The upper right side of a vacuum coater's cabinet needs a removable cover. Positions are rearward from the front fixing line and up from the floor.

- Four spacers with M5 threads, at 0 and 720, heights 700 and 880, present flat faces in one plane.
- Above, the top cover's skirt ends at height 928. It runs from -116 to 780.
- The cabinet's front slopes from -116 at height 928 to -160 at 657, and the cover's edge is to follow it.
- Below, a panel whose face lies 25 behind the spacers' faces reaches up to 662, and the joint must not show a gap.
- An 8 mm control shaft comes through at 296, height 690. Its 50 mm knob, held by a set screw, turns 6 outside the spacers' faces. Nothing may rub on either.
- One person takes it off for service.
- Indoors, no load but its own weight. 25 a year.

All four fixings lie in one plane and the only load is the cover's own weight, so a flat sheet will do. I cut it by laser from 2 mm DC01 steel and paint it. It needs no bends, and at about 4 kg one person handles it.

The outline follows the neighbours. The top edge stops 1 mm below the skirt of the top cover. The front edge slopes with the cabinet's nose, and the rear edge ends level with the top cover. The lower edge, at 657, overlaps the recessed panel by 5, so the eye meets no gap.

Two millimetres of sheet leaves 4 between its face and the knob. The shaft passes a 12 mm hole with 2 to spare all round, and the knob hides that hole. For service the knob comes off first, as the cover can't pass over it. The four screw holes are 5.5 for M5, which leaves a little play to line up the edges.

The model, in FreeCAD:

```python
"""Right upper panel.

x runs rearward, with the front fixing line at x = 110; y runs up from the floor; z points out of the cabinet, with the outer face on z = 0.
"""

import FreeCAD as App
import Part
from FreeCAD import Vector

CAB_D = 890
CAB_H = 965
NOSE = 50
WAIST_Z = 657
SEAM_Z = 928
SKIN = 2
POST_Y = (110, 830)
UPPER_SCREW_Z = (700, 880)
JAR_Y = 370
POCKET_R = 36
INDEX_Z = 690


def prism(points, start, end):
    """Extrudes an outline of (x, y) points along z."""
    corners = [Vector(x, y, start) for x, y in points]
    face = Part.Face(Part.makePolygon(corners + corners[:1]))
    return face.extrude(Vector(0, 0, end - start))


def holes(d, start, end, at):
    return [Part.makeCylinder(d / 2, end - start, Vector(x, y, start)) for x, y in at]


SEAM_Y = -NOSE * (CAB_H - SEAM_Z) / (CAB_H - WAIST_Z)
TURRET_Y = JAR_Y + POCKET_R
shaft_holes = [(TURRET_Y, INDEX_Z)]

panel = prism([(-NOSE, WAIST_Z), (CAB_D, WAIST_Z), (CAB_D, SEAM_Z - 1), (SEAM_Y, SEAM_Z - 1)], -SKIN, 0)
panel = panel.cut(holes(5.5, -SKIN, 0, [(y, z) for y in POST_Y for z in UPPER_SCREW_Z]))
panel = panel.cut(holes(12, -SKIN, 0, shaft_holes))

result = panel
Part.show(result)
```
